On a small aircraft's tail, a servo moves each control surface through a wire rod. This part is the lever on the surface.

The datum is the hinge axis. The surface's face lies 0.1 mm below it and falls away aft by 0.046 mm per millimetre. The surface begins 0.5 mm behind the axis. The servo's arm is 12 mm long, and the surface must follow it one to one through 20° each way. The rod's end is a 2.5 mm wire that runs parallel to the hinge.

Seen from the plane of the servo's arm, in which the lever must also lie, the surface ends 7.8 mm inboard, and a hinge tape begins 9.2 mm outboard; keep off both. The surface is a thin nylon shell, so don't load it at a point. The servo's axis lies 32 mm ahead of the hinge axis and 4.1 mm below it. At stall the servo gives 0.45 N m, which is 37.5 N in the rod at mid-travel and 42 N with the surface 20° down. It lives outdoors. 120 a year, two on each aircraft.

One-to-one motion settles the geometry: the eye sits 12 mm above the hinge axis and exactly over it, like the eye on the servo's arm. The surface starts behind the hinge, so the blade leans forward from its foot to reach that point.

I print it in PA12, which bonds to the nylon surface with the same adhesive as the rest of the tail and needs no tool for 120 pieces.

The foot is 17 x 14 mm and 1.2 thick, and follows the surface's slope. It stays inside the edge and clear of the tape. The bond is loaded most at stall with the surface 20° down, where the rod's 42 N act at 27° to the surface: 37.5 N along it and 19.4 N square to it. The foot's middle lies 12.6 mm below the eye and 10.5 mm behind it, so the moment on the bond is 37.5 × 12.6 + 19.4 × 10.5 = 676 N mm over a section modulus of 14 × 17² / 6 = 674 mm³. With 0.1 MPa of direct pull, the peak stress is only 1.1 MPa.

The blade is 2 mm thick and 15 long at its root, where the same load makes 37.5 × 11.9 + 19.4 × 9.5 = 631 N mm, and 631 / 75 + 19.4 / 30 gives 9 MPa. A 7 mm round surrounds the eye, whose 2.7 mm hole lets the wire turn.

CAD program (CadQuery, mm):

```python
"""Ruddervator horn.

x runs along the hinge from the plane of the servo's arm, y aft, z up. The hinge axis lies at y = 0, z = 4.125.
"""

import cadquery as cq

GLUE = 0.05
TAPE_T = 0.15
SMALL_SERVO = (8, 23.5, 20, 6, 12)
ARM_T = 2
WIRE_D = 2.5
TAIL_TE = 1325
TAIL_HINGE = 1255
TAIL_HALF = 4
TAIL_TE_HALF = 0.8

RUDDER_SLOPE = (TAIL_HALF - TAIL_TE_HALF) / (TAIL_TE - TAIL_HINGE)
TAPE_LIFT = GLUE + TAPE_T / 2  # the hinge lies in the middle of the tape
eye = TAIL_HALF + TAPE_LIFT + SMALL_SERVO[4]
start = 2
height = TAIL_HALF
slope = RUDDER_SLOPE
side = 1

face = lambda y, lift: (y, side * (height - slope * y + GLUE + lift))

part = (
    cq.Workplane("YZ")
    .polyline([face(start, 0), face(start + 17, 0), face(start + 17, 1.2), face(start, 1.2)])
    .close()
    .extrude(7, both=True)
)
arm = (
    cq.Workplane("YZ")
    .polyline([face(start, 0.6), face(start + 15, 0.6), (2, eye + 2 * side), (-2, eye - 2 * side)])
    .close()
    .extrude(ARM_T / 2, both=True)
)
boss = cq.Workplane("YZ").center(0, eye).circle(7 / 2).extrude(ARM_T / 2, both=True)
hole = cq.Workplane("YZ").center(0, eye).circle((WIRE_D + 0.2) / 2).extrude(5, both=True)

result = part.union(arm).union(boss).cut(hole)
```
